The folding arms of a spray drone are locked by hand, without tools, by a ring that runs along the arm; 12,000 are needed a year. Count x outward from the hinge pin. The hinge socket and the arm's root together form a round cone that ends at x 38 with 42.2 mm diameter and widens toward the pin by 5 degrees a side, up to a shoulder at x 24. The root has an M42 x 2 thread from x 43.5 to 75, and an O-ring of 43 mm outside diameter at x 40. A bolt head blocks the way at x 92. The ring must draw the two halves of the cone together without play, although the arm bends the joint with up to 79 N m, and must not shake loose. Slid back, it frees the hinge. It also locks the folded arm, by bearing on ears at x 28.

Gloved hands turn it, so it has 20 ribs and is 50 mm across. It is moulded in PA6-GF30, which needs no paint against spray. The cone, ring land and thread are then turned, as moulding draft would spoil their fit.

The inner cone matches the 5 degrees of the joint. When tight, the collar starts at x 26, so 2 mm of travel to the shoulder remains for wear.

Next comes a plain land of 42.2 mm that squeezes the O-ring. The cone frees the ring after about three turns, and the rest spins easily. Then follow 16 mm of thread, eight turns.

At 50 mm long, the collar can move back 16 mm before it meets the bolt head. Its mouth is then at x 42, 4 mm clear of the cone's end, and the arm can fold.

The model, in build123d:

```python
"""Lock collar. Along z from the end toward the socket: the cone in its hoop, a land for the O-ring, then the thread."""

import math
from build123d import *

LEAST_DRAFT = 0.6
NOSE_END = 38
NOSE_D, NOSE_TAPER, COLLAR_AT = 42.2, 5, 26  # the collar's cone wedges on the nose, 2 short of the shoulder, and so takes up wear
THREAD_D = 42
COLLAR_L = 50
COLLAR_D = 47
COLLAR_RIB_D = 50
COLLAR_RIBS = 20
COLLAR_THREAD, COLLAR_BORE, COLLAR_HOOP = (18, 34), NOSE_D, 48.8
ADD = Mode.ADD
CUT = Mode.SUBTRACT


def sin(degrees):
    return math.sin(math.radians(degrees))


def cos(degrees):
    return math.cos(math.radians(degrees))


def tan(degrees):
    return math.tan(math.radians(degrees))


def outline(points, radius=0):
    with BuildSketch() as sketch:
        Polygon(*points, align=None)
        if radius:
            fillet(sketch.vertices(), radius)
    return sketch.face()


def pad(faces, start, end, draft=0, on=Plane.XY, mode=ADD):
    """Extrudes sketches from start to end along the plane's normal; with draft they narrow toward the end."""
    solids, height = [], (0, 0, abs(end - start))
    for face in faces if isinstance(faces, list) else [faces]:
        solid = Solid.extrude_taper(face, height, draft) if draft else Solid.extrude(face, height)
        solids.append(on.offset(start).location * (solid if solid.center().Z * (end - start) > 0 else solid.mirror(Plane.XY)))
    add(solids, mode=mode)


def strip(p, q, width):
    side = (Vector(q) - Vector(p)).normalized().rotate(Axis.Z, 90) * (width / 2)
    return outline([tuple(v)[:2] for v in (Vector(p) - side, Vector(q) - side, Vector(q) + side, Vector(p) + side)])


def turned(profile, on=Plane.XY, mode=ADD):
    """Revolves (radius, height) points about the plane's normal."""
    add(on.location * Solid.revolve(Plane.XZ.location * outline(profile), 360, Axis.Z), mode=mode)


def cone(x):
    """A point of the lock's cone, which the socket's nose, the root's saddle and the collar share."""
    return NOSE_D / 2 + (NOSE_END - x) * tan(NOSE_TAPER), x


COLLAR_CONE = [(r, x - COLLAR_AT) for r, x in (cone(COLLAR_AT + 0.4), cone(NOSE_END))]
COLLAR_MOUTH = COLLAR_CONE[0][0] + 0.4
COLLAR_CORE = [(21.8, 0), (20.8, NOSE_END - COLLAR_AT), (20.7, COLLAR_THREAD[0] - 0.3), (19.7, COLLAR_THREAD[0] - 0.3), (19.5, COLLAR_THREAD[1])]  # as moulded
machined = True

skirt, thread, (start, end) = COLLAR_BORE / 2, THREAD_D / 2, COLLAR_THREAD
bore = [(COLLAR_MOUTH, 0), *COLLAR_CONE, (skirt, start), (thread, start), (thread, end)] if machined else COLLAR_CORE
with BuildPart() as collar:
    turned([(0, 0), (COLLAR_HOOP / 2, 0), (COLLAR_HOOP / 2 - 0.2, 10), (COLLAR_D / 2, start), (COLLAR_D / 2 - 0.3, COLLAR_L - 2), (COLLAR_D / 2 - 0.9, COLLAR_L), (0, COLLAR_L)])
    pad([strip((21 * cos(a), 21 * sin(a)), (COLLAR_RIB_D / 2 * cos(a), COLLAR_RIB_D / 2 * sin(a)), 3) for a in range(0, 360, 360 // COLLAR_RIBS)], 0, COLLAR_L - 9, LEAST_DRAFT)
    turned([(0, 0), *bore, (skirt, end), (skirt + 0.2, COLLAR_L), (0, COLLAR_L)], mode=CUT)

result = collar.part
```
